Dirty water and air are sucked up through three stacked plates of a floor squeegee, and the joint between them leaks unless we seal it. The lower and upper plates each have a slot of 48 × 12 mm with 5 mm corners, in line. They are held 5 mm apart by the middle plate, whose window round the slots is 55.2 × 19.2. Suction is about 7.5 kPa. When the squeegee snags, the upper plate slides off forward; the seal must then stay with the middle plate and work again afterwards. Hand knobs close the joint, so it should need under 50 N. Wet, with cleaner and grit. 1,000 a year.

The seal is a flat ring that fills the window and leaves the slot free, so its walls are 3.6 wide. That leaves only its thickness and material to choose. Closed-cell EPDM foam doesn't soak up dirty water. At 7 thick it is squeezed by 2 in the 5 mm gap, or 29%, enough to follow uneven plates.

Squeezed so far, the foam presses with about 60 kPa. On 440 mm² that is 27 N, easy for hand knobs and eight times the suction.

Glue round the outside holds it in the window, so it stays there when the upper plate slides away. The glue also keeps the suction from pulling the narrow walls into the slot. The shape is the same through its thickness, so a simple steel-rule die cuts it from sheet.

CAD program (FreeCAD, mm):

```python
"""Beam gasket."""

import FreeCAD as App
import Part
from FreeCAD import Vector

SWING_Y = -418
BEAM_R = 344
PORT_Y = SWING_Y + BEAM_R
PORT_SLOT = (48, 12)
BEAM_GASKET, BEAM_GASKET_T = 3.6, 7  # wide and thick; it lies in the middle plate's window, between the lower and upper plates, and stays with the middle one when the upper one slides off


def smaller(size, by):
    width, height, corner = size
    return width - 2 * by, height - 2 * by, corner - by


def port_slot(thickness, grow=0):
    width, height, corner = smaller((*PORT_SLOT, 5), -grow)
    slot = Part.makeBox(width, height, thickness, Vector(-width / 2, PORT_Y - height / 2, 0))
    upright = [e for e in slot.Edges if abs(e.Vertexes[0].Z - e.Vertexes[-1].Z) > thickness / 2]
    return slot.makeFillet(corner, upright)


gasket = port_slot(BEAM_GASKET_T, BEAM_GASKET).cut(port_slot(BEAM_GASKET_T))

result = gasket
Part.show(result)
```
